- Joins the rear ends of two thruster pods on an underwater vehicle, and carries the tether's electrical socket midway between them.
- Datum: the middle of the bar's underside, x along it.
- Each pod offers a flat PA12 ear, 10 mm thick and 28 mm deep, from x = 58 outward. Upstands on the ears leave 150 mm between them.
- Socket: M12, threaded for 18 mm below a 19 mm flange, with a nut 6 mm high. A 4 mm pigtail is moulded to it; the nut is already on the pigtail, and a 17 mm fitting closes its far end.
- Loads: up to 100 N by hand when the plug goes in. The tether's pull does not come here.
- Always wet with salt water, next to a stainless socket.
- 60 a year.

A flat bar does this job, so I rout it from acetal sheet, which takes up little water and does not corrode beside the stainless socket. It is 146 x 28 mm, which leaves 2 mm to each upstand.

The 8 mm thickness suits the socket: with the 6 mm nut it uses 14 of the 18 mm of thread. Two M4 screws at each end, 14 mm apart, keep the pods from twisting against each other.

The pigtail cannot be threaded through a 12.5 mm hole with that fitting on its end. So an 8 mm slot runs from the hole to the back edge: the pigtail goes in sideways, and the socket then drops into its hole. The slot leaves only 7.75 x 8 mm in front of the hole. With 100 N in the middle of a 116 mm span that strip sees 35 MPa, about half of what acetal bears, before the clamped flange and nut help.

The model, in build123d:

```python
"""Tie bar."""

import functools
import math
from build123d import *

CLEAR = {2.2: 2.6, 2.9: 3.3, 3: 3.4, 3.9: 4.5, 4: 4.5, 5: 5.5, 8: 9, 10: 10.2}  # clearance holes
TIE_SIZE = (146, 28, 8)
SOCKET_HOLE = 12.5
SOCKET_SLOT = 8  # from the hole to the bar's back edge: passes the potted pigtail, on which the nut is captive
TIE_SCREWS = [(x, y) for x in (-65, 65) for y in (-7, 7)]
DOWN = (Align.CENTER, Align.CENTER, Align.MAX)


def discs(spots, d):
    with BuildSketch() as sketch:
        with Locations(*spots):
            Circle(d / 2)
    return sketch.sketch


def panel(at, width, height, r):
    with BuildSketch() as sketch:
        with Locations(at):
            RectangleRounded(width, height, r)
    return sketch.sketch


def links(spots, width):
    """Round-ended bars from each spot to the next."""
    if len(spots) == 1:
        return discs(spots, width)
    with BuildSketch() as sketch:
        for a, b in zip(spots, spots[1:]):
            with Locations(((a[0] + b[0]) / 2, (a[1] + b[1]) / 2)):
                SlotCenterToCenter(math.dist(a, b), width, rotation=math.degrees(math.atan2(b[1] - a[1], b[0] - a[0])))
    return sketch.sketch


def bore(seats, d, depth):
    """Holes that go down from their seats."""
    with Locations(*seats):
        Cylinder(d / 2, depth, align=DOWN, mode=Mode.SUBTRACT)


@functools.cache
def make_tie_bar():
    """Ties the two pods together and carries the tether's socket."""
    with BuildPart() as bar:
        extrude(panel((0, 0), *TIE_SIZE[:2], 6), amount=TIE_SIZE[2])
        bore([Pos(x, y, TIE_SIZE[2]) for x, y in TIE_SCREWS], CLEAR[4], TIE_SIZE[2])
        bore([Pos(0, 0, TIE_SIZE[2])], SOCKET_HOLE, TIE_SIZE[2])
        extrude(links([(0, 0), (0, TIE_SIZE[1])], SOCKET_SLOT), amount=TIE_SIZE[2], mode=Mode.SUBTRACT)
    return bar.part


result = make_tie_bar()
```
